- Closes the oil reservoir in an underwater glider and carries the pump manifold. The inner frame hangs from it.
- Datum: joint face with the cylinder, on the axis; aft, starboard and up positive.
- Cylinder: 160 mm bore, 170.3 mm register standing in 2 mm, eight M4 screws from its side on radius 90, the first 22.5° from starboard and the rest 45° apart. It clamps a 1 mm diaphragm, 170 mm across.
- Piston: 152 mm across, enters the cap; its 146 mm end face stops against the cap at 43 mm.
- Four M5 frame screws on radius 99.5, at 45° to the vertical. Cables pass between them at radius 102.
- Manifold on the aft face: M4 at (−52, −22), (20, −50), (20, 4), (−13, 6); 4 mm oil ways at (−42, −32), (12, 24). It covers x −20 to 28, and x −58 to −20 below y −14.
- Bracket: M4 at (±25, 62). M10×1 ports at (±62, 18).
- Oil to 3 bar; hull bore 228 mm, entered from aft through a 214 mm ring. Weight in the tail is unwelcome. Four a year.

A round, oil-tight cup with a true register is lathe work. It is turned from 6061-T6, then milled and drilled.

The cup is 160 mm inside with a 3 mm wall. Its floor is 43 mm deep, where the piston lands. The 170.4 mm recess is 2.85 mm deep, so over the 2 mm register it leaves 0.85 mm and squeezes the diaphragm by 15%.

At 3 bar the oil pushes with 0.3 × π × 80² = 6 kN, or 750 N on each of the eight screws. They thread into the 8 mm flange. Four lugs carry the frame screws, and the flange between them stops at radius 95, clear of the cables. The lugs reach radius 105.5, so they pass the 214 mm ring with 1.5 mm to spare on each side.

The end wall is 13 mm thick, so the blind M4 holes do not break through to the oil. That depth is wasted elsewhere. Four pockets, 10 mm deep, take out about 0.19 kg and leave a 3 mm floor. The wall stays full under the manifold, the two M10 ports and the bracket's screws; the foot of the bracket overlaps the two upper pockets.

The part in CadQuery (millimetres):

```python
"""Reservoir cap."""

import math
import cadquery as cq

AFT_SCREW_ANGLES = [22.5 + 45 * k for k in range(8)]
RES_BORE_R = 80
RES_WALL = 3
STROKE = 72
DIAPHRAGM_X = 1093
DIAPHRAGM_T = 1
DIAPHRAGM_R = 85
RETAINER_T = 4
RES_FLANGE_R = 95
RES_BOLT_R = 90
REGISTER = 2
CAP_X, CAP_FLANGE_T, CAP_WALL = DIAPHRAGM_X - REGISTER, 8, 13
CAP_FLOOR = DIAPHRAGM_X + DIAPHRAGM_T + RETAINER_T + STROKE / 2
CAP_END = CAP_FLOOR + CAP_WALL
CAP_POCKET_R, CAP_POCKET_DEPTH, CAP_POCKET_CORNER_R, CAP_RIB_W = 79, 10, 6, 16  # pockets take weight out of the tail
RES_BOLT_ANGLES = AFT_SCREW_ANGLES
FILL_AT = (62, 18)
RELIEF_AT = (-62, 18)  # M10x1 port of the relief valve, which opens at a fifth of what the cap's screws bear
POST_R, POST_ANGLES, LUG_R = 99.5, range(45, 360, 90), 6
MANIFOLD_EDGE = ((-58, -67), (28, -67), (28, 38), (-20, 38), (-20, -14), (-58, -14))
MANIFOLD_SCREWS = ((-52, -22), (20, -50), (20, 4), (-13, 6))
BOOST_AT = (-42, -38)
BOOST_PORT_OFF = 6
VALVE_AT = (6, 24)
VALVE_PORT_OFF = 6
OIL_D = 4
BOOST_IN = (BOOST_AT[0], BOOST_AT[1] + BOOST_PORT_OFF)
VALVE_OUT = (VALVE_AT[0] + VALVE_PORT_OFF, VALVE_AT[1])
BRACKET_SCREWS = ((-25, 62), (25, 62))
PITCH = {2: 0.4, 2.5: 0.45, 3: 0.5, 4: 0.7, 5: 0.8}
CLEARANCE = {3: 3.4, 4: 4.5, 5: 5.5}


def polar(radius, angle):
    return radius * math.cos(math.radians(angle)), radius * math.sin(math.radians(angle))


def circle_of(radius, angles):
    return [polar(radius, a) for a in angles]


def tapped_holes(points, z, size, depth):
    """Threads at their major diameter; the core hole goes on for three pitches."""
    pitch = PITCH[size]
    core, floor = size - pitch, depth + 3 * pitch
    tool = (
        cq.Workplane("XZ")
        .polyline([(0, 1), (size / 2, 1), (size / 2, -depth), (core / 2, -depth), (core / 2, -floor), (0, -floor - 0.3 * core)])
        .close()
        .revolve(360, (0, 0, 0), (0, 1, 0))
        .val()
    )
    return cq.Workplane("XY", origin=(0, 0, z)).pushPoints(points).eachpoint(lambda loc: tool.moved(loc), True)


def cap_flange_outline():
    """Round, with four lugs for the frame posts; the cables pass between the lugs."""
    fillet_r = 6
    reach = RES_FLANGE_R + fillet_r
    # angle between a post and the centre of the fillet beside its lug
    turn = math.degrees(math.acos((reach**2 + POST_R**2 - (LUG_R + fillet_r) ** 2) / (2 * reach * POST_R)))
    outline = cq.Workplane("XY").moveTo(*polar(RES_FLANGE_R, POST_ANGLES[0] - 90 + turn))
    for a in POST_ANGLES:
        post = cq.Vector(*polar(POST_R, a))
        lug_start, lug_end = [
            post + (cq.Vector(*polar(reach, a + side * turn)) - post) * (LUG_R / (LUG_R + fillet_r)) for side in (-1, 1)
        ]
        outline = (
            outline.threePointArc(polar(RES_FLANGE_R, a - 45), polar(RES_FLANGE_R, a - turn))
            .tangentArcPoint(lug_start, relative=False)
            .threePointArc(polar(POST_R + LUG_R, a), lug_end)
            .tangentArcPoint(polar(RES_FLANGE_R, a + turn), relative=False)
        )
    return outline.close()


def cap_bore():
    register, seat, floor = DIAPHRAGM_R + 0.2, REGISTER + 0.85 * DIAPHRAGM_T, CAP_FLOOR - CAP_X
    return (
        cq.Workplane("XZ")
        .polyline([
            (0, 0), (register + 0.4, 0), (register, 0.4), (register, seat),
            (RES_BORE_R + 0.6, seat), (RES_BORE_R, seat + 0.6), (RES_BORE_R, floor), (0, floor),
        ])
        .close()
        .revolve(360, (0, 0, 0), (0, 1, 0))
    )


def cap_pockets(z):
    """Four of them; the cap's end stays whole under the manifold, the two ports and the bracket's screws."""
    starboard, (port, step), span = MANIFOLD_EDGE[2][0], MANIFOLD_EDGE[4], 2 * RES_FLANGE_R
    return (
        cq.Workplane("XY", origin=(0, 0, z))
        .circle(CAP_POCKET_R)
        .extrude(CAP_POCKET_DEPTH)
        .moveTo((port + starboard) / 2, 0)
        .rect(starboard - port, span)
        .cutThruAll()
        .moveTo(port - span / 2, step - span / 2)
        .rect(span, span)
        .cutThruAll()
        .moveTo(0, FILL_AT[1])
        .rect(span, CAP_RIB_W)
        .cutThruAll()
        .moveTo(0, BRACKET_SCREWS[0][1] - CAP_RIB_W / 2 + span / 2)
        .rect(span, span)
        .cutThruAll()
        .edges("|Z")
        .filter(lambda e: abs(e.Center().y) > 0.01)
        .fillet(CAP_POCKET_CORNER_R)
    )


top = CAP_END - CAP_X
barrel = cq.Workplane("XY").circle(RES_BORE_R + RES_WALL).extrude(top).faces(">Z").edges().chamfer(1)

cap = (
    cap_flange_outline()
    .extrude(CAP_FLANGE_T)
    .union(barrel)
    .cut(cap_bore())
    .cut(cap_pockets(top - CAP_POCKET_DEPTH))
    .copyWorkplane(cq.Workplane("XY", origin=(0, 0, CAP_FLANGE_T)))
    .pushPoints(circle_of(RES_BOLT_R, RES_BOLT_ANGLES))
    .hole(4, CAP_FLANGE_T)
    .pushPoints(circle_of(POST_R, POST_ANGLES))
    .hole(CLEARANCE[5], CAP_FLANGE_T)
    .cut(tapped_holes(MANIFOLD_SCREWS + BRACKET_SCREWS, top, 4, 8))
    .copyWorkplane(cq.Workplane("XY", origin=(0, 0, top)))
    .pushPoints([BOOST_IN, VALVE_OUT])
    .hole(OIL_D + 0.2, CAP_WALL)
    .pushPoints([FILL_AT, RELIEF_AT])
    .hole(10, CAP_WALL)
)

result = cap
```
